Job: carry one side of a lifting unit inside a low robot's frame, and pass its load to two cross walls.

Datum is the middle of the robot's length, on top of the base plate. The walls' facing sides stand at ±160 mm. The base plate lies below, and a 10 mm cap that bears the lift lies above, its underside at 81 mm. All these neighbours are mild steel. The lift's bolts press on the cap at ±40 and ±108 mm, in a row 12 mm inboard of this part's mid-thickness. With the heaviest load off centre, this side gets 6 kN, shared by the four bolts. Indoors, dusty. 400 a year.

Base plate, cap and walls leave an upright plate 320 long and 81 high, so the open choice is its thickness.

I take 6 mm S235. Each wall carries 3 kN, and the moment at mid-length is 3 × 160 − 1.5 × (108 + 40) = 258 N m. The section modulus is 6 × 81² / 6 = 6,561 mm³, so the stress is 39 MPa. The bolts' row lies 12 mm inboard, which bends the plate sideways with at most 6 × 12 = 72 N m. The modulus that way, over the whole length, is 320 × 6² / 6 = 1,920 mm³, so this adds up to 38 MPa. Even the plain sum of 77 MPa is far below the 235 MPa at which S235 yields. The plate could be thinner for strength alone, but 6 mm takes fillet welds on all four edges without trouble.

Two 32 mm holes sit at mid-height, 120 from the middle. The moment there has fallen to 120 N m, and the holes lie on the neutral line, so the stress from it is about 20 MPa. Against the sideways bending the holes leave 320 − 2 × 32 = 256 mm of length, a modulus of 256 × 6² / 6 = 1,536 mm³, so that adds at most 47 MPa. The plain sum here is 67 MPa, less than at mid-length.

It is laser-cut with no bends or threads, and coated with the frame after welding.

CAD program (CadQuery, mm):

```python
"""Centre rib, drawn lying: x along the robot, y up from the base plate, z through the thickness."""

import cadquery as cq

CLEARANCE = 30
BASE_T = 8
RIB_T = 6
FLOOR_Z = CLEARANCE + BASE_T
RIB_TOP = 119
BULKHEAD_X = 160
SIDES = (1, -1)


def make_centre_rib():
    height = RIB_TOP - FLOOR_Z
    return (
        cq.Workplane("XY")
        .center(0, height / 2)
        .rect(2 * BULKHEAD_X, height)
        .pushPoints([(s * 120, 0) for s in SIDES])
        .circle(16)
        .extrude(RIB_T)
    )


result = make_centre_rib()
```
